- Closes the rear end of a wafer loader's round head, which travels through clean air beside the operator.
- It is fixed to the end of a rolled stainless shell, 145 outside and 1.5 thick, open below over 60° of its round.
- Nothing inside reaches past the shell's end.
- Room behind the shell at the end of its travel: 275 mm.
- No corner may catch a sleeve, and no ledge or seam may hold dirt; wiped with alcohol.
- Load: only knocks by hand.
- 48 a year.

A flat lid would close the shell, but with a sharp rim just where sleeves pass. A rolled cone would have a long seam and a separate tip to grind. Spinning makes the whole end in one piece over a simple mandrel, which suits 48 a year.

The sheet is 1.5 mm stainless steel 304, the same as the shell, so the edges meet flush and weld evenly. The cone is 145 mm across and 88 mm long, well within the room. Its wall leans about 40° to the axis, which the spinner reaches in stages with an anneal between them.

It begins with a 10 mm skirt, of which about 4 mm is truly cylindrical. That is enough to align it with the shell and keep the weld out of the bend. Both bends have an inside radius of 14 mm, and at the tip they leave hardly any flat, so the end is practically a dome.

The part in OpenSCAD (millimetres):

```openscad
// Head cone.

$fn = 192;

SKIN = 1.5;
HEAD_D = 145;
CONE_L = 88;
CONE_SKIRT = 10;
CONE_TIP = 16;
BEND_R = 14;  // inside radius of the folds

// The full outline, shrunk to the centres of the folds; it runs on below the rim.
module fold_centres() {
    below = 2 * (BEND_R + SKIN);
    offset(delta = -(BEND_R + SKIN))
        polygon([
            [HEAD_D / 2, -below],
            [HEAD_D / 2, CONE_SKIRT],
            [CONE_TIP / 2, CONE_L],
            [-CONE_TIP / 2, CONE_L],
            [-HEAD_D / 2, CONE_SKIRT],
            [-HEAD_D / 2, -below]
        ]);
}

// The right half of the folded sheet, above the rim.
module cone_section() {
    intersection() {
        difference() {
            offset(r = BEND_R + SKIN) fold_centres();
            offset(r = BEND_R) fold_centres();
        }
        square([HEAD_D, 2 * CONE_L]);
    }
}

module head_cone() {
    rotate_extrude() cone_section();
}

head_cone();
```
